- Closes the end of a robot joint over its drive board, and comes off for service with a hex key.
- Seats on a housing rim 116 mm outside and 110 mm inside, with four noses inward round the screws.
- Four M2.5 threads, 7 mm deep, on a 107 mm circle, at 45° and every 90° from there.
- A flat rubber gasket lies on the rim: 113.6 mm outside, 1 mm thick, to be pressed to 0.8 mm.
- Must keep out dust and splashes (IP54). It carries no load but knocks.
- It is in plain view on the finished arm.
- Yearly need: 6,000.

Screws alone would squeeze the gasket unevenly, so the cap has its own stop: an outer lip just under 1 mm wide and 0.8 mm deep that lands on the housing's rim. Within it a flat land presses the rubber.

At 6,000 a year, and with a shape that leaves the die in one direction, A380 die casting gives the skin and the lip in one shot. The middle is 2 mm thick and the whole cap 6 mm high. The edge slopes from 2.5 mm at the rim to 5.1 mm, and the hollow underneath slopes too; with an upright wall, only 1.1 mm would be left at its corner. The metal is thickest there, about 4 mm against 2 mm in the middle, so the first castings must be looked over for pores and sink marks along that ring.

Upright counterbores, screw holes, lip and rim would drag in the die, so they have 3° of draft a side. The counterbores are still 5 mm and the holes 2.9 mm at their narrow ends. The lip's inner face is 114 mm across at its root and widens toward the housing, so the gasket keeps its 0.2 mm all round. The die parts at the chamfer under the rim, and from there the rim narrows upward.

The screw heads sit in 5 mm counterbores down to 2 mm above the rim. An M2.5 × 8 then reaches 6 mm into the housing, and 1.2 mm of metal lies under each head.

The model, in CadQuery:

```python
"""Large cap."""

import math
import cadquery as cq

EDGE = 0.3
CAST_FILLET = 1.5
CLEARANCE = {2: 2.4, 2.5: 2.9, 3: 3.4, 4: 4.5, 8: 9}
COUNTERBORE = {2: 4.3, 2.5: 5, 3: 6, 4: 7.5, 8: 16.5}  # M8 with an ISO 7089 washer
CAP_RIM, CAP_BEVEL, CAP_HEIGHT = 2.5, 5.1, 6
CAP_WALL = 2
CAP_LIP = 1
CAP_DRAFT = 3  # degrees a side, on what would else stand upright in the die
CAP_SCREW_SEAT = 2
CAP_SCREW_ANGLES = (45, 135, 225, 315)
GASKET_ROOM = 0.8


class Large:
    d = 116
    cap_circle, cap_flat, cap_centre = 107, 101, 96
    cap_boss = 6.6


def on_circle(radius, angle):
    return (radius * math.cos(math.radians(angle)), radius * math.sin(math.radians(angle)))


def section(*corners):
    """Half section of a round piece, from corners (diameter, z). A third figure chamfers the corner or, if negative, rounds it."""
    points = [(c[0] / 2, c[1]) for c in corners]
    sketch = cq.Sketch().polygon(points + points[:1])
    for d, z, size in (c for c in corners if len(c) == 3):
        corner = sketch.reset().vertices(cq.selectors.NearestToPointSelector((d / 2, z, 0)))
        sketch = corner.chamfer(size) if size > 0 else corner.fillet(-size)
    return sketch.reset()


def holes(z, d, depth, circle=0, angles=(0,)):
    """Cored holes from the level z down. They have the diameter d at the bottom, and widen toward the face."""
    cone = cq.Solid.makeCone(d / 2, d / 2 + depth * math.tan(math.radians(CAP_DRAFT)), depth)
    return (
        cq.Workplane("XY", origin=(0, 0, z - depth))
        .pushPoints([on_circle(circle / 2, a) for a in angles])
        .eachpoint(lambda loc: cone.moved(loc), True)
    )


def cap_section(s):
    """Its lip seats on the housing's rim, round the gasket."""
    inside, lip = s.cap_circle - s.cap_boss, s.d - 2 * CAP_LIP
    slope = 2 * math.tan(math.radians(CAP_DRAFT))
    return section(
        (0, CAP_HEIGHT - CAP_WALL),
        (inside - 8, CAP_HEIGHT - CAP_WALL, -CAST_FILLET),
        (inside, GASKET_ROOM),
        (lip, GASKET_ROOM),
        (lip + slope * GASKET_ROOM, 0),
        (s.d, 0, EDGE),
        (s.d - slope * CAP_RIM, CAP_RIM, -1),
        (s.cap_flat, CAP_BEVEL),
        (s.cap_centre + 1, CAP_BEVEL),
        (s.cap_centre, CAP_HEIGHT, -0.5),
        (0, CAP_HEIGHT),
    )


s = Large

result = (
    cq.Workplane("XZ")
    .placeSketch(cap_section(s))
    .revolve(360, (0, 0, 0), (0, 1, 0))
    .cut(holes(CAP_HEIGHT, CLEARANCE[2.5], CAP_HEIGHT - GASKET_ROOM, s.cap_circle, CAP_SCREW_ANGLES))
    .cut(holes(CAP_HEIGHT, COUNTERBORE[2.5], CAP_HEIGHT - CAP_SCREW_SEAT, s.cap_circle, CAP_SCREW_ANGLES))
)
```
